Mist from a small vibrating disc has to leave through a robot's mouth without wetting the inside of its head. Distances run back from the front of the face window, along the mouth's level axis.

- Window: 1.45 mm thick, hole 10.52 mm. The part shows here as the mouth's rim.
- Behind it a foil with an 11 mm hole, its back at 1.7 mm.
- Shell floor from 1.7 to 3.1 mm: hole 11 mm, with a counterbore 13.2 mm across and 0.7 mm deep at its front.
- Soft silicone collar from 11.5 to 13.1 mm, bore 6.4 mm. The part must seal in it.
- The disc's face is at 13.75 mm. The spraying area is 3.6 mm across and must stay clear.
- It is wetted by water-based fragrance.
- It goes in from the front, before foil and window.
- 50,000 a year.

Polypropylene bears fragrance that could craze ABS, and moulding gives the funnel, the flange and the rounded rim in one shot.

The inside narrows from 8.8 mm at the mouth to 4.5 mm at 13.3 mm depth. That clears the 3.6 mm spraying area and stops 0.45 mm short of the disc. Since the funnel lies level, its lower side falls 2.15 mm towards the mouth, so drips run outwards.

With a 1.2 mm wall the rear end is 6.9 mm across. It stretches the 6.4 mm collar and seals without glue; a small chamfer starts it. The rim is 10.6 mm across, so it sits tight in the window, and stands 0.3 mm proud with a full round.

A flange, 12.6 x 0.7 mm, lies in the counterbore and is trapped by the foil. The mould parts there, which keeps the gate's mark out of sight.

CAD program (FreeCAD, mm):

```python
"""Mouth nozzle. Y runs back; the front of the face window is at y = -21, and the mouth's axis at x = 0, z = -6.5."""

import FreeCAD as App
import Part
from FreeCAD import Vector

FRONT = 21
LEAD_IN = 0.3
PLAY = 0.1
FACE_T = 1.45
MASK_T = 0.2
LEDGE_Y = -FRONT + FACE_T
FLOOR_Y = LEDGE_Y + MASK_T + PLAY / 2
MOUTH_Z, MOUTH_D, MOUTH_BORE, MOUTH_PROUD, THROAT_D = -6.5, 10.6, 8.8, 0.3, 4.5
THROAT_Y = -7.7
FUNNEL_WALL = 1.2
NOZZLE_FLANGE_D = 12.6
NOZZLE_FLANGE_T = 0.7


def funnel_radius(y):
    """Inside the mouth."""
    return THROAT_D / 2 + (MOUTH_BORE - THROAT_D) / 2 * (y - THROAT_Y) / (-FRONT - THROAT_Y)


ring_r, ring_y, back_y = (MOUTH_D - MOUTH_BORE) / 4, -FRONT - MOUTH_PROUD, FLOOR_Y + NOZZLE_FLANGE_T
points = [Vector(x, y, MOUTH_Z) for x, y in (
    (MOUTH_BORE / 2, ring_y + ring_r),
    (THROAT_D / 2, THROAT_Y),
    (THROAT_D / 2 + FUNNEL_WALL - LEAD_IN, THROAT_Y),
    (THROAT_D / 2 + FUNNEL_WALL, THROAT_Y - 0.4),
    (funnel_radius(back_y) + FUNNEL_WALL, back_y),
    (NOZZLE_FLANGE_D / 2, back_y),
    (NOZZLE_FLANGE_D / 2, FLOOR_Y),
    (MOUTH_D / 2, FLOOR_Y),
    (MOUTH_D / 2, ring_y + ring_r),
)]
ring = Part.Arc(points[-1], Vector(MOUTH_D / 2 - ring_r, ring_y, MOUTH_Z), points[0]).toShape()
profile = Part.Face(Part.Wire(Part.makePolygon(points).Edges + [ring]))
nozzle = profile.revolve(Vector(0, 0, MOUTH_Z), Vector(0, 1, 0), 360)

result = nozzle
Part.show(result)
```
